Two identical gears in each reel's line counter, 60,000 a year, slow the spool's motion on its way to the number drums. Each turns on a moulded nylon post, 3.2 mm at its foot and slightly tapered. From the boss it rests on, the incoming 23-tooth pinion of module 0.5 covers 0.1 to 1.9 mm, and the outgoing 44-tooth wheel lies between 2.4 and 4.2 mm. Both of their axes are 16.75 mm from the post. A boss on the cover closes the space at 4.5 mm. The load is only the counter's friction, but the gears spin fast when a lure runs out, and they must not hold back the spool. Grease and a little salt moisture are present.

Both centre distances are 16.75 mm, so at module 0.5 the wheel has 44 teeth and the pinion 23, a step of 1.91. Moulding the two as one piece keeps them in line and needs no key.

Acetal suits it: low friction on a nylon post, and hardly any swelling in the wet, so the small teeth don't tighten and drag on the spool.

The wheel is 1.8 mm wide. The pinion continues for another 2.3 mm, which covers the outgoing wheel and leaves 0.5 mm between that wheel and this one. The whole gear is 4.1 mm long in a 4.5 mm space, so the cover's boss keeps it on the post without a clip. The 3.4 mm bore gives 0.1 mm clearance a side, a little more toward the post's thin end.

CAD program (CadQuery, mm):

```python
"""Step gear."""

import math
import cadquery as cq

PLAY = 0.2
FINE = 0.5
STEP_N = (44, 23)
STEP_W = 1.8
STEP_PITCH = 2.3
POST_D = 3.2


def polar(r, angle):
    a = math.radians(angle)
    return r * math.cos(a), r * math.sin(a)


def teeth(module, count, pressure=20, backlash=0.12):
    """Involute spur teeth, the first on +x."""
    a, pitch = math.radians(pressure), module * count / 2
    base, root, tip = pitch * math.cos(a), pitch - module * 1.25, pitch + module
    thickness = module * (math.pi / 2 - backlash)

    def involute(t):
        return math.tan(t) - t

    def half(r):
        return math.degrees(thickness / (2 * pitch) + involute(a) - involute(math.acos(min(base / r, 1))))

    foot, step = max(base, root), 360 / count
    flank = (foot + tip) / 2
    outline = cq.Workplane("XY").moveTo(*polar(root, -half(foot)))
    for k in range(count):
        middle = k * step
        if foot > root:
            outline = outline.lineTo(*polar(foot, middle - half(foot)))
        outline = (
            outline
            .threePointArc(polar(flank, middle - half(flank)), polar(tip, middle - half(tip)))
            .threePointArc(polar(tip, middle), polar(tip, middle + half(tip)))
            .threePointArc(polar(flank, middle + half(flank)), polar(foot, middle + half(foot)))
        )
        if foot > root:
            outline = outline.lineTo(*polar(root, middle + half(foot)))
        outline = outline.threePointArc(
            polar(root, middle + step / 2), polar(root, middle + step - half(foot))
        )
    return outline.close()


result = (
    teeth(FINE, STEP_N[0]).extrude(STEP_W)
    .union(teeth(FINE, STEP_N[1]).extrude(STEP_PITCH).translate((0, 0, STEP_W)))
    .faces(">Z").workplane(origin=(0, 0, 0))
    .hole(POST_D + PLAY)
)
```
